Design the arm that links a roof hook's base plate to a solar rail, passing between two courses of tiles. Heights are from the plate's top and distances run downhill from the leg's downhill face.

- The leg stands upright on a flat stainless 304 plate and is never taken off it.
- The lower tile begins at 8 mm, 35 mm high, and rises 6 degrees downhill. Leave 5 mm of air.
- The upper tile's edge is at 83 mm; the arm comes up beyond it and ends within 120 mm.
- The trough is 45 mm wide, and the gap between courses takes 10 mm of thickness.
- Rail seat: flat, level with the plate, 125 mm high.
- An M8 bolt from below, adjustable by at least 20 mm along the slope about a point at 17 mm, with 50 mm free underneath.
- Load at the bolt: 1.2 kN up or down, with 0.31 kN downhill.
- Weather for 25 years, no coating to maintain.
- Quantity: 50,000 a year.

A flat bar bent three times follows the whole path: up the leg, out over the tile at 6 degrees, up the riser and back over the leg to the bolt. The run's underside starts 40 mm above the plate, and riser and leg stand 96 mm apart.

Uplift with the bolt nearest the tip loads the riser most: 1.2 kN x 94 mm plus 0.31 kN x 60 mm is 131 N m. A 40 x 8 mm section sees about 310 MPa; 6 mm would see 547. Annealed 304 yields near 230, so the bar is 304 in 1/8 hard temper, at 380.

The inside radius is 8 mm, which stretches the outer skin by 33%. The steel guarantees 35%, so a tighter bend risks cracks.

At this volume the bar is cropped, bent in press tools and slotted last. The 10 x 30 mm slot gives the bolt 22 mm of travel and leaves 10 mm of metal at the tip.

The part in OpenSCAD (millimetres):

```openscad
// Arm. Flat bar with three bends and the rail slot; origin in the middle of its foot.

$fn = 96;

PLATE_THICKNESS = 5;
BAR_WIDTH = 40;
BAR_THICKNESS = 8;
BEND_RADIUS = 8;  // inside
HEIGHT = 130;  // rafter to the rail's seat
REACH = 112;  // over leg and riser; the flange ends plumb above the leg
TILE_ROOM = 40;  // plate to the underside of the run, at the leg
RUN_ANGLE = 6;  // the run rises with the tile that it passes over
SLOT_LENGTH = 30;
SLOT_WIDTH = 10;
SLOT_FROM_TIP = 25;  // to its middle
SPAN = REACH - BAR_THICKNESS;
KNEE_Z = TILE_ROOM + BAR_THICKNESS / 2 * tan((90 - RUN_ANGLE) / 2);
HEEL_Z = KNEE_Z + SPAN * tan(RUN_ANGLE);
SEAT_Z = HEIGHT - PLATE_THICKNESS;
FLANGE_Z = SEAT_Z - BAR_THICKNESS / 2;
TIP_X = BAR_THICKNESS / 2;
CENTRE_LINE = [[0, 0], [0, KNEE_Z], [-SPAN, HEEL_Z], [-SPAN, FLANGE_Z], [TIP_X, FLANGE_Z]];
HEADINGS = [90, 180 - RUN_ANGLE, 90, 0];  // of the centre line's legs
SLOT_X = TIP_X - SLOT_FROM_TIP;
eps = 0.01;

// Unit vector to the left of a heading
function normal(heading) = [-sin(heading), cos(heading)];

// Arc around corner i, at a distance to the left of the centre line
function bend(i, side) =
    let (
        start = HEADINGS[i - 1],
        turn = HEADINGS[i] - start,
        radius = sign(turn) * (BEND_RADIUS + BAR_THICKNESS / 2),
        centre = CENTRE_LINE[i] + radius / cos(turn / 2) * normal(start + turn / 2),
        steps = $fn / 4
    )
    [for (k = [0:steps]) centre + (side - radius) * normal(start + turn * k / steps)];

// One face of the bar, from foot to tip
function face(side) = [
    CENTRE_LINE[0] + side * normal(HEADINGS[0]),
    for (i = [1:3]) each bend(i, side),
    CENTRE_LINE[4] + side * normal(HEADINGS[3])
];

module bar_profile() {
    left = face(BAR_THICKNESS / 2);
    right = face(-BAR_THICKNESS / 2);
    polygon(concat(left, [for (i = [len(right) - 1:-1:0]) right[i]]));
}

module slot(length, width) {
    hull()
        for (side = [-1, 1])
            translate([side * (length - width) / 2, 0])
                circle(d = width);
}

module arm() {
    difference() {
        rotate([90, 0, 0])
            linear_extrude(height = BAR_WIDTH, center = true)
                bar_profile();
        translate([SLOT_X, 0, SEAT_Z - BAR_THICKNESS - eps])
            linear_extrude(height = BAR_THICKNESS + 2 * eps)
                slot(SLOT_LENGTH, SLOT_WIDTH);
    }
}

arm();
```
